Between a cold plate and a warm heat sink, 4 mm apart, sit four thermoelectric modules. The rest of the gap must be closed against damp air, which would condense on the plate, and against heat.

Datum: centre of the module column.

- Sink: x = ±50, y = ±122 mm.
- Cold plate with its foam frame: x = −50 to 79, y = ±122. The seal must reach its edges.
- Modules: 40 × 40 mm at y = ±29 and ±87. Each has two 18-gauge leads leaving its edge at x = 20, 16 mm above and below its centre.
- The leads are spliced from module to module inside the gap; two leave past x = 79 and are sealed afterwards.
- M4 screws at x = ±33, y = 0, ±58, ±116, set in sealant against damp air.
- It must not take the clamping force off the modules.
- 1,500 a year.

A soft closed-cell foam seals and insulates at once and hardly loads the modules' clamp. Cut 6 mm thick, it is squeezed by a third in the 4 mm gap. The shape is flat, so a steel-rule die cuts it.

The outline covers plate and frame, 129 × 244 mm. Four 40 mm windows hug the modules. Beside them a trench from x = 24 to 48 runs the length of the column for leads and splices, and each window opens into it over 35 mm, where its leads come out. Without the trench the wires would lie on foam and hold the sink off the modules.

One 6 mm slot at y = 58, between two modules, takes the last two leads out. The screws pass through 6 mm holes or through the trench.

The weak place is the sink's edge along the trench: only 2 mm of foam is squeezed there. Wider foam would cost room for the splices, so this edge needs a damp test.

CAD program (CadQuery, mm):

```python
"""Front gasket."""

import cadquery as cq

BOTH = (-1, 1)
SHELF_Z = 38
DECK_Z = 282
PLATE_Y = (-27, 73)
SEAT_END = 50
MODULE = 40
MODULE_PITCH = 58
LEAD_Z = 16
SINK_W = 100
SINK_H = DECK_Z - SHELF_Z
TIE_Y = 33
LEAD_SLOT_Z = 58
FOAM_RIM = 6
GASKET_T = 6
LEAD_SLOT = (SEAT_END - 2, PLATE_Y[1] + FOAM_RIM), (LEAD_SLOT_Z - 3, LEAD_SLOT_Z + 3)
MODULE_ROWS = [MODULE_PITCH * (k - 1.5) for k in range(4)]
TIE_ROWS = [MODULE_PITCH * (k - 2) for k in range(5)]


def block(x, y, z):
    """A box between limits."""
    size = [abs(b - a) for a, b in (x, y, z)]
    return cq.Workplane("XY").box(*size, centered=False).translate((min(x), min(y), min(z)))


def foam_blank(thickness):
    return (
        block((-SINK_W / 2, PLATE_Y[1] + FOAM_RIM), (-SINK_H / 2, SINK_H / 2), (0, thickness))
        .faces(">Z")
        .workplane(origin=(0, 0, 0))
        .pushPoints([(s * TIE_Y, z) for s in BOTH for z in TIE_ROWS])
        .hole(6)
    )


reach = MODULE_ROWS[-1] + MODULE / 2
modules = (
    cq.Workplane("XY")
    .pushPoints([(0, z) for z in MODULE_ROWS])
    .rect(MODULE, MODULE)
    .extrude(GASKET_T)
)
leads = (
    cq.Workplane("XY")
    .pushPoints([(TIE_Y / 2, z) for z in MODULE_ROWS])
    .rect(TIE_Y, 2 * (LEAD_Z + 1.5))
    .extrude(GASKET_T)
)
gasket = (
    foam_blank(GASKET_T)
    .cut(modules)
    .cut(leads)
    .cut(block((MODULE / 2 + 4, SEAT_END - 2), (-reach, reach), (0, GASKET_T)))  # room for the leads
    .cut(block(*LEAD_SLOT, (0, GASKET_T)))
)

result = gasket
```
